Inside a drone's battery, six pouch cells of 93 × 93 mm lie in a stack with soft foam above and below. Design the plate that closes the stack at the top and spreads the foam's pressure as the cells swell. Take the plate's underside and centre as datum.

The foam pad is bonded underneath. From above, a ring in the cover, 71 mm outside and 69 mm inside, holds the plate down; its height will follow your thickness. A satellite receiver, 25 × 25 mm, is bonded on top in the middle. Its 1.6 mm lead must go down past the middle of one edge.

On one of the two edges beside that one, bare cell tabs at up to 25 V reach the plate's level, 48 mm from the centre; on the other they end 8 mm lower. Toward the plate's corners the cover slopes down: its inside is 2.0 mm above the datum at 63 mm from the centre, and 1.3 mm at 66 mm.

One per battery, 300 a year.

Bare tabs stand 48 mm from the centre, so the plate must insulate. I choose phenolic laminate 1 mm thick: it is stiff for its thickness, and a metal sheet of this size could touch them if it shifted. It is flat, so it is routed from sheet without a tool of its own; a laser would char the edge beside the tabs, and char conducts.

At 94 × 94 mm it reaches 0.5 mm past the cell on each side, and still stays 1 mm short of the tabs. Only at the rounded corners and in the notch is a little of the cell left uncovered.

The cover decides the corners. Left square, they would reach 66.5 mm from the centre, where barely 0.2 mm is left above a 1 mm plate. With a radius of 8 mm they end at 63 mm and have about 1 mm.

A notch 5 mm wide and 8 mm deep in the middle of one edge lets the receiver's lead down. Its inner corners are rounded to 2 mm, which spares the laminate a sharp notch.

CAD program (OpenSCAD, mm):

```openscad
// Cell plate.

$fn = 96;

TRAY_W = 94;
TOP_PLATE_T = 1;
eps = 0.01;

// An upright block between two corners; radius rounds its vertical edges.
module block(x0, x1, y0, y1, z0, z1, radius) {
    translate([x0, y0, z0])
        linear_extrude(height = z1 - z0)
            offset(r = radius)
                offset(delta = -radius)
                    square([x1 - x0, y1 - y0]);
}

difference() {
    block(-TRAY_W / 2, TRAY_W / 2, -TRAY_W / 2, TRAY_W / 2, 0, TOP_PLATE_T, radius = 8);
    block(TRAY_W / 2 - 8, TRAY_W, -2.5, 2.5, -eps, TOP_PLATE_T + eps, radius = 2);  // for the receiver's lead
}
```
